Carry a robot's cable harness along the outside of its lower arm, so that it bends only at the two joints. The harness is a 38 mm sleeve. Positions are in mm from the shoulder axis, x across the arm's length and z along it.

The sleeve runs straight at x −14. Its centre lies 28 mm outside the face of a support block, which has two M8 screws at x −41.5, z 675 and 705. Two saddle clamps hold the sleeve at z 385 and 722, each with M5 screws 32 mm to either side of it. Cable ties go round sleeve and guide between the clamps. The arm swings at up to 88°/s all day and the sleeve pulls at its clamps. One per robot, 300 a year.

A straight run needs only a straight strip, so this is flat S235, laser-cut and powder-coated black.

Eight millimetres of thickness does two jobs. It leaves the sleeve 1 mm clear of the strip at the given distance, and it gives the clamps' M5 threads plenty of depth, so no nuts are needed behind.

The strip is 80 mm wide, centred on the sleeve, which leaves 8 mm outside the clamp screws. It runs from 225 to 825 mm, past both clamps, with 8 mm corners. The two M8 screws pass through 9 mm holes near one edge. There their 13 mm heads clear the sleeve by 2 mm, so the guide can be tightened with the harness in place.

CAD program (CadQuery, mm):

```python
"""Harness guide."""

import cadquery as cq


def grid(us, vs):
    return [(u, v) for u in us for v in vs]


CLEARANCE = {3: 3.4, 4: 4.5, 5: 5.5, 6: 6.6, 8: 9, 10: 11, 12: 13.5, 16: 17.5}
HARNESS, HARNESS_AT, GUIDE_SHEET, GUIDE_HALF, GUIDE_SPAN = 38, (-14, -246), 8, 40, (225, 825)
GUIDE_FACE = HARNESS_AT[1] + HARNESS / 2 + 1
POST_AT = (-45, 690)
GUIDE_SCREWS = grid((POST_AT[0] + 3.5,), (POST_AT[1] - 15, POST_AT[1] + 15))
GUIDE_SCREW_M = 8
CLAMP_EAR = 32
CLAMPS_AT = (385, 722)
CLAMP_SCREW_M = 5
GUIDE_CLAMP_HOLES = grid((HARNESS_AT[0] - CLAMP_EAR, HARNESS_AT[0] + CLAMP_EAR), CLAMPS_AT)

guide = (
    cq.Workplane("XZ", origin=(HARNESS_AT[0], GUIDE_FACE, sum(GUIDE_SPAN) / 2))
    .rect(2 * GUIDE_HALF, GUIDE_SPAN[1] - GUIDE_SPAN[0])
    .extrude(-GUIDE_SHEET)
    .edges("|Y")
    .fillet(8)
    .faces("<Y")
    .workplane(origin=(0, GUIDE_FACE, 0))
    .pushPoints(GUIDE_SCREWS)
    .hole(CLEARANCE[GUIDE_SCREW_M])
    .pushPoints(GUIDE_CLAMP_HOLES)
    .hole(CLAMP_SCREW_M)
)

result = guide
```
